We need a cushion for the end stop of a robot arm. The stop is a steel pin, 18 mm in diameter, that stands 26.5 mm out of a flat painted face, with a 2 mm radius at its root and a 13 mm bore in its tip. The arm's aluminium neck, 79 mm across, swings against the side of the pin near its tip.

At the arm's normal limit the neck passes 14.7 mm from the pin's axis, measured 28 mm out from the face, and must not touch there. A stalled drive presses with 5.9 kN; the pin bears that, and the cushion only softens the contact and saves the anodising. Some gear oil may reach it. Three per robot, 900 a year.

The pin bears the load, so this is a sleeve of soft material between steel and aluminium. I mould it in NBR, which stands oil.

It is 28 mm long and tapers from 28 mm at the face to 25 mm at the tip, which helps it out of the mould. With its tip rounded, the arm clears it by more than 2 mm at the normal limit and meets it just beyond.

The bore is 18.1 mm, which leaves 0.1 mm on the diameter for adhesive. The wall is about 3.5 mm near the tip, where the neck strikes. A 2 mm cone at the foot of the bore clears the pin's root radius, so the sleeve sits flat on the face. At the other end a 1.5 mm lip with a 15 mm hole covers the pin's steel edge. The outer edge there is rounded 2.5 mm.

CAD program (build123d, mm):

```python
"""Bumper."""

from build123d import *

BUMPER_L = 28
BUMPER_D = 28
BUMPER_TIP = 25
BUMPER_MOUTH = 15
BUMPER_LIP = 1.5
POST_D = 18
POST_BLEND = 2
BOND = 0.1  # glue gap on the diameter
UP = (Align.CENTER, Align.CENTER, Align.MIN)


def outline(points, plane=Plane.XZ):
    """A closed polygon; on XZ it is the half section (r, z) of a turned piece."""
    with BuildSketch(plane) as sketch:
        with BuildLine():
            Polyline(*points, close=True)
        make_face()
    return sketch.sketch


def steps(*levels):
    """The half section of a stepped round from its (diameter, from, to) levels."""
    return outline([(0, levels[0][1]), *((d / 2, z) for d, *ends in levels for z in ends), (0, levels[-1][2])])


def bumper_hollow():
    with BuildPart() as hollow:
        revolve(steps((POST_D + BOND, 0, BUMPER_L - BUMPER_LIP), (BUMPER_MOUTH, BUMPER_L - BUMPER_LIP, BUMPER_L)), Axis.Z)
        Cone((POST_D + BOND) / 2 + POST_BLEND, (POST_D + BOND) / 2, POST_BLEND, align=UP)
    return hollow.part


with BuildPart() as bumper:
    Cone(BUMPER_D / 2, BUMPER_TIP / 2, BUMPER_L, align=UP)
    fillet(bumper.edges().group_by(Axis.Z)[-1], 2.5)
    add(bumper_hollow(), mode=Mode.SUBTRACT)

result = bumper.part
```
